A wire feeder's tray needs its right side and the right part of its top covered. Datum: the centre of the tray's underside; x along the tray, y left, z up, in mm.

- Tray: 184 long. Its right upstand has its outer face at y −68.5, with M4 nuts at x ±60, z 14.
- Top: an inner wall carries a flange at z 128.5, from y −31. A strip 20 wide, centred on y −17, is screwed down on it and clamps the cover's edge. Its M4 screws are on y −17.
- A mounting plate lies under the tray, at z 0, and reaches y −74.
- It comes off for work on the feed motor and its wiring.
- Spatter, dust and knocks; no steady load.
- Quantity: 300 a year.

One sheet with one bend covers both faces. DC01 steel, 1.5 mm thick, withstands spatter and knocks; it is laser-cut, bent to R 2 inside, tumbled and powder-coated.

The hood is as long as the tray, 184 mm. Its side lies against the upstand and ends at z 1, just clear of the mounting plate. Two 4.5 mm holes meet the nuts at x ±60.

The top runs inward to y −20. That puts 7 mm under the clamping strip and stays 1 mm short of the strip's screws, so this edge needs no holes. To open it, the fitter slackens the strip and takes out two side screws.

CAD program (OpenSCAD, mm):

```openscad
// Right hood.

$fn = 96;

CLEAR = 4.5;  // M4
FEEDER_L = 184;
FEEDER_W = 140;
FEEDER_H = 130;
HOOD_T = 1.5;
FEEDER_BEND = 2;
RIDGE_Y = -17;
HOOD_SCREWS = [[-60, 14], [60, 14]];

side = -1;
eps = 0.1;

// One face of the bend, from the top of the hood to its side.
function bend(r) = [
    for (i = [0 : $fn / 4])
        let (a = 90 - i * 360 / $fn)
        [side * (FEEDER_W / 2 - HOOD_T - FEEDER_BEND + r * cos(a)),
         FEEDER_H - HOOD_T - FEEDER_BEND + r * sin(a)]
];

function reversed(points) = [for (i = [len(points) - 1 : -1 : 0]) points[i]];

// The section of a sheet that is folded at right angles.
module bent() {
    ridge = RIDGE_Y + side * 3;
    polygon(concat(
        [[ridge, FEEDER_H]],
        bend(FEEDER_BEND + HOOD_T),
        [[side * FEEDER_W / 2, 1], [side * (FEEDER_W / 2 - HOOD_T), 1]],
        reversed(bend(FEEDER_BEND)),
        [[ridge, FEEDER_H - HOOD_T]]
    ));
}

module hood_holes() {
    for (at = HOOD_SCREWS)
        translate([at[0], side * (FEEDER_W - HOOD_T) / 2, at[1]])
            rotate([90, 0, 0])
                cylinder(d = CLEAR, h = HOOD_T + 2 * eps, center = true);
}

difference() {
    rotate([90, 0, 90])
        linear_extrude(FEEDER_L, center = true)
            bent();
    hood_holes();
}
```
